- Keeps the uppermost tape magazine on each side of a library from tipping up as it is drawn out, and gives a cable loom a path to the front.
- Datum: middle plane (x), front face of the rack ears (y, rearward), machine base (z). Right side given; the left mirrors it.
- Magazine top: z = 347, x = 118 to 208. Drawn 400 mm out, its rear end presses up with about 35 N near y = 125.
- Lid underside: z = 353.
- Case wall: inner face x = 219.5, with 3.3 mm holes at z = 328, y = 52, 270 and 488. Lid screws poke through it at z = 343, y = 120 and 420.
- The front wall's lug lies on top at z = 349, with an M3 screw at x = 110, y = 13.
- Free length y = 5 to 555; x from 103.
- The loom, two wires of 1.2 mm, comes through a grommet in the bulkhead (y = 555) at x = 160, z = 341.
- 4,000 a year, two per library.

Only 6 mm separate magazine and lid, and the upward push comes in the middle of a wide, thin span. I let the lid help. The guide is 1 mm galvanised sheet with its underside at z = 348, which leaves the magazine 1 mm of play. Two embossed ribs, 4 mm high, rise to 353 and bear on the lid, so the 35 N goes straight into it.

The ribs run from y = 60 to 480, past the place where the magazine presses. Between them is a channel 12 mm wide at its floor, and the loom lies there.

A flange turns down along the case wall and takes three rivets. It is cut into three parts, with 20 mm gaps where the lid screws come through.

The piece is symmetrical about its middle, with a drawn M3 collar at each end although only one is used. Turned half round, the same part fits the left side, so one punch program covers both.

The part in CadQuery (millimetres):

```python
"""Top guide, right side. It holds the top magazine down. Its ribs bear on the lid, and the loom lies between them.

x counts from the machine's middle plane. y = 0 is the guide's middle, at y = 270 in the machine.
z = 0 is the top of the flat sheet, at z = 349 in the machine; the ribs rise above it.
"""

import cadquery as cq

T = 1
RIVET_HOLE = 3.3
COLLAR = {3: 1.1, 4: 1.2}  # height of a tapped collar, by thread
SIDE = 220.5
INSIDE = SIDE - T
LID_SCREWS = [(y, 343) for y in (120, 420, 700)]
WALL_SCREWS = [(x, 13) for x in (-110, 110)]
REAR_GROMMET = (160, 341)
LIP_X = 103
RIB_W = 6
RIB_H = 4
RIB_R = 2
ROOF_Y = 270
ROOF_L = 530
ROOF_RIVETS = [(y, -21) for y in (-218, 0, 218)]
ROOF_RIBS, ROOF_RIB_Y = [REAR_GROMMET[0] + x for x in (-13, 13)], (-210, 210)
ROOF_COLLARS = [(WALL_SCREWS[1][0], s * (ROOF_Y - WALL_SCREWS[1][1])) for s in (-1, 1)]


def about(middle, size):
    return middle - size / 2, middle + size / 2


def collars(body, points, thread):
    """Tapped collars, drawn down through the sheet and out of its underside."""
    height = COLLAR[thread]
    necks = cq.Workplane("XY", origin=(0, 0, -T)).pushPoints(points).circle((thread + T) / 2).extrude(-height)
    bores = cq.Workplane("XY").pushPoints(points).circle(thread / 2).extrude(-T - height)
    return body.union(necks).cut(bores)


def ribs(body, xs, ys):
    """Embossed along y in a sheet whose top lies on z = 0."""
    plan = (
        cq.Sketch()
        .rect(RIB_W + 2 * RIB_H, ys[1] - ys[0] + 2 * RIB_H)
        .vertices()
        .fillet(RIB_R + RIB_H)
    )
    middle = (ys[0] + ys[1]) / 2
    for x in xs:
        body = body.union(cq.Workplane("XY", origin=(x, middle, 0)).placeSketch(plan).extrude(RIB_H, taper=45))
    for x in xs:
        body = body.cut(cq.Workplane("XY", origin=(x, middle, -T)).placeSketch(plan).extrude(RIB_H, taper=45))
    return body


wall, end, gap = INSIDE - T / 2, ROOF_L / 2, about(LID_SCREWS[1][0] - ROOF_Y, 20)
guide = cq.Workplane("XY", origin=(LIP_X + T, 0, -T)).box(
    INSIDE - 2 * T - (LIP_X + T), ROOF_L, T, centered=(False, True, False)
)
for span in ((-end, -gap[1]), (-gap[0], gap[0]), (gap[1], end)):
    flange = (
        cq.Workplane("XZ", origin=(0, span[1], 0))
        .moveTo(wall - 20, 0)
        .lineTo(INSIDE - 2 * T, 0)
        .tangentArcPoint((INSIDE, -2 * T), relative=False)
        .lineTo(INSIDE, -28)
        .lineTo(INSIDE - T, -28)
        .lineTo(INSIDE - T, -2 * T)
        .tangentArcPoint((INSIDE - 2 * T, -T), relative=False)
        .lineTo(wall - 20, -T)
        .close()
        .extrude(span[1] - span[0])
    )
    guide = guide.union(flange)
guide = guide.cut(
    cq.Workplane("YZ", origin=(INSIDE - T, 0, 0)).pushPoints(ROOF_RIVETS).circle(RIVET_HOLE / 2).extrude(T)
)
guide = collars(guide, ROOF_COLLARS, 3)
guide = ribs(guide, ROOF_RIBS, ROOF_RIB_Y)

result = guide
```
